The cover closes the drum bowl of a strut drive and carries the upper end of the drum's spindle. Heights are from the bowl's rim, on the drum's axis.

- Bowl: 83 mm inside, 88 mm outside. Three lugs at 46.5 mm radius, at 65°, 135° and 225°, have pilot holes for 2.9 mm thread-forming screws.
- Spindle journal: 5.92 mm, from +9 to +18 mm, turning at up to 33 rpm with up to 140 N sideways, greased.
- Drum: reaches +14 mm at 35.5 mm radius, and is 37 mm in radius level with the bowl's rim.
- Nut on the spindle: top at +8.7 mm.
- A loose guide in the bowl has its rim at −2 mm, between 38.9 and 41.3 mm radius. The cover must keep it down.

The robot tumbles indoors. 20 a year are needed.

Twenty covers a year don't pay for a mould, so I print the cover in PA12 powder, which needs no supports under the dome.

The walls are about 2.5 mm. The inside of the roof is at +15 mm, 1 mm above the drum. A boss 14 mm across hangs down to +9.3 mm, which leaves 0.6 mm over the nut. Printed holes are too rough for a bearing, so the boss is reamed to 6 mm. The journal bears over about 7.9 mm: 140 / (5.92 × 7.9) = 3 MPa, which greased nylon takes at this speed.

A lip of 41.35 mm radius enters the bowl with 0.15 mm of play and centres that bearing. It ends at −2 mm, exactly on the guide's rim, so closing the cover also holds the guide.

Three lugs, 3 mm thick with 3.2 mm holes, match the bowl's. A raised ring thickens the roof to 3.7 mm between 16 and 29 mm radius.

The model, in CadQuery:

```python
"""Cover. The drum's axis is z, and the bowl's rim is at z = 10."""

import math
import cadquery as cq

CHAMFER = 0.4
WALL = 2.5
BOWL_R = 44
SPLIT_Z = 10
CASE_BOSS_D = 14
LUG_R, LUG_D, LUG_ANGLES, LUG_T = 46.5, 7.5, (65, 135, 225), 3
PRINT_PLAY = 0.3
COVER_TOP, COVER_TOP_R, COVER_RING_R, COVER_BOSS_Z, COVER_LIP_Z = 27.5, 39, (14, 29), 19.3, 8
JOURNAL_BORE = 6
BOARD_HOLE = 3.2


def polar(r, angle):
    return (r * math.cos(math.radians(angle)), r * math.sin(math.radians(angle)))


lip_r, inside = BOWL_R - WALL - PRINT_PLAY / 2, COVER_TOP - WALL
points = [
    (JOURNAL_BORE / 2 + CHAMFER, COVER_BOSS_Z), (CASE_BOSS_D / 2, COVER_BOSS_Z), (CASE_BOSS_D / 2, inside),
    (COVER_TOP_R - 2, inside), (lip_r - 2, SPLIT_Z + LUG_T),
    (lip_r - 2, COVER_LIP_Z), (lip_r - 0.5, COVER_LIP_Z), (lip_r, COVER_LIP_Z + 0.5), (lip_r, SPLIT_Z),
    (BOWL_R, SPLIT_Z), (BOWL_R, SPLIT_Z + LUG_T),
    (BOWL_R - 2, SPLIT_Z + LUG_T), (COVER_TOP_R, COVER_TOP), (COVER_RING_R[1] + 2, COVER_TOP),
    (COVER_RING_R[1], COVER_TOP + 1.2),
    (COVER_RING_R[0] + 2, COVER_TOP + 1.2), (COVER_RING_R[0], COVER_TOP), (CASE_BOSS_D / 2, COVER_TOP),
    (CASE_BOSS_D / 2 - 1, COVER_TOP + 1.5),
    (JOURNAL_BORE / 2, COVER_TOP + 1.5), (JOURNAL_BORE / 2, COVER_BOSS_Z + CHAMFER),
]
section = (
    cq.Sketch()
    .polygon(points + points[:1])
    .vertices(cq.selectors.NearestToPointSelector((COVER_TOP_R, COVER_TOP, 0)))
    .fillet(2)
    .reset()
)
cover = cq.Workplane("XZ").placeSketch(section).revolve(360, (0, 0, 0), (0, 1, 0))

lugs = (
    cq.Workplane("XY")
    .workplane(offset=SPLIT_Z)
    .pushPoints([polar(LUG_R, a) for a in LUG_ANGLES])
    .circle(LUG_D / 2)
    .circle(BOARD_HOLE / 2)
    .extrude(LUG_T)
)

result = cover.union(lugs)
```
